This bridge over the wheel of a seated electric unicycle joins two upright legs, carries the seat tube and houses two circuit boards, 84 mm across and up to 76 mm fore and aft. From the middle of its underside, the legs' flat inner faces stand 44 mm to each side, 86 mm long and reaching 80 mm up, each with two 2.6 mm locating holes 18 mm fore and aft and 6 mm up; the seat tube's 31 mm round foot stands 24 mm aft and brings 100 N m fore and aft; M3 board supports stand 33 mm aft and 26 mm forward, 37.5 mm to each side, and six hot transistors are screwed down 35 mm forward at 11.5 mm pitch. A wet tyre runs 8 mm below, and 1,000 are needed a year.

The seat's moment has to cross to both legs, so each half of the floor is twisted by 50 N m. At 12 mm thick and 86 mm long it sees 3 × 50,000 / (86 × 12²) = 12 MPa. With a floor as thin as the 2.5 mm walls, the whole open channel would see about 100 MPa and twist far more.

Thick floor and thin walls form one constant channel, so I extrude it and saw off 88 mm. The same floor spreads the transistors' heat.

The seat tube gets a 31.2 mm hole right through, to be welded from both faces. All ten M3 threads are blind: drilled 9.5 mm deep, they leave 2.5 mm of metal against the tyre's spray. Two 2.5 mm pins pressed into each end of the floor place the legs for welding. Their holes and the threads are drilled in a jig.

The part in CadQuery (millimetres):

```python
"""Crown."""

import cadquery as cq

SIDES = (-1, 1)  # right, left
PITCH = {3: 0.5, 4: 0.7, 5: 0.8, 6: 1, 8: 1.25}  # ISO 261 coarse
LEG_L = 86
LEG_T = 38
LEG_Y = 63
LEG_TOP_Z = 542
CROWN_FOOT_Z = 462
CROWN_W = 2 * LEG_Y - LEG_T
CROWN_WALL, CROWN_FLOOR, CROWN_INNER_R = 2.5, 12, 0.5  # the floor takes the seat tube's moment to the legs, and cools the transistors
FLOOR_TAP_DEPTH, FLOOR_DRILL_DEPTH = 7, 9.5  # blind, so that no spray from the tyre gets in
SEAT_X = -24
SEAT_TUBE_D = 31
SEAT_PLAY = 0.2
DOWEL_D = 2.5
DOWEL_L = 10
DOWEL_X = 18
BOARD_HOLES = [(x, side * 37.5) for x in (-33, 26) for side in SIDES]
FET_SCREW_X = 35
FET_PITCH = 11.5
FET_YS = [(k - 2.5) * FET_PITCH for k in range(6)]
CROWN_H = LEG_TOP_Z - CROWN_FOOT_Z

FLOOR_SCREWS = [*BOARD_HOLES, *[(FET_SCREW_X, y) for y in FET_YS]]
DOWEL_HOLE_D = DOWEL_D - 0.02

channel = (
    cq.Workplane("XY", origin=(0, 0, CROWN_FLOOR))
    .box(LEG_L - 2 * CROWN_WALL, 2 * CROWN_W, CROWN_H, centered=(True, True, False))
    .edges("|Y and <Z")
    .fillet(CROWN_INNER_R)
)
crown = (
    cq.Workplane("XY")
    .box(LEG_L, CROWN_W, CROWN_H, centered=(True, True, False))
    .edges("|Y and <Z")
    .fillet(3)
    .cut(channel)
)

seat_hole = cq.Workplane("XY").center(SEAT_X, 0).circle((SEAT_TUBE_D + SEAT_PLAY) / 2).extrude(CROWN_FLOOR)
crown = crown.cut(seat_hole)

for side in SIDES:
    dowel_holes = (
        cq.Workplane("XZ", origin=(0, side * CROWN_W / 2, CROWN_FLOOR / 2))
        .pushPoints([(-DOWEL_X, 0), (DOWEL_X, 0)])
        .circle(DOWEL_HOLE_D / 2)
        .extrude(DOWEL_L, both=True)
    )
    crown = crown.cut(dowel_holes)

floor_screws = cq.Workplane("XY", origin=(0, 0, CROWN_FLOOR)).pushPoints(FLOOR_SCREWS)  # M3
crown = crown.cut(floor_screws.circle(1.5).extrude(-FLOOR_TAP_DEPTH, combine=False))
floor_drills = cq.Workplane("XY", origin=(0, 0, CROWN_FLOOR)).pushPoints(FLOOR_SCREWS)
crown = crown.cut(floor_drills.circle((3 - PITCH[3]) / 2).extrude(-FLOOR_DRILL_DEPTH, combine=False))

result = crown
```
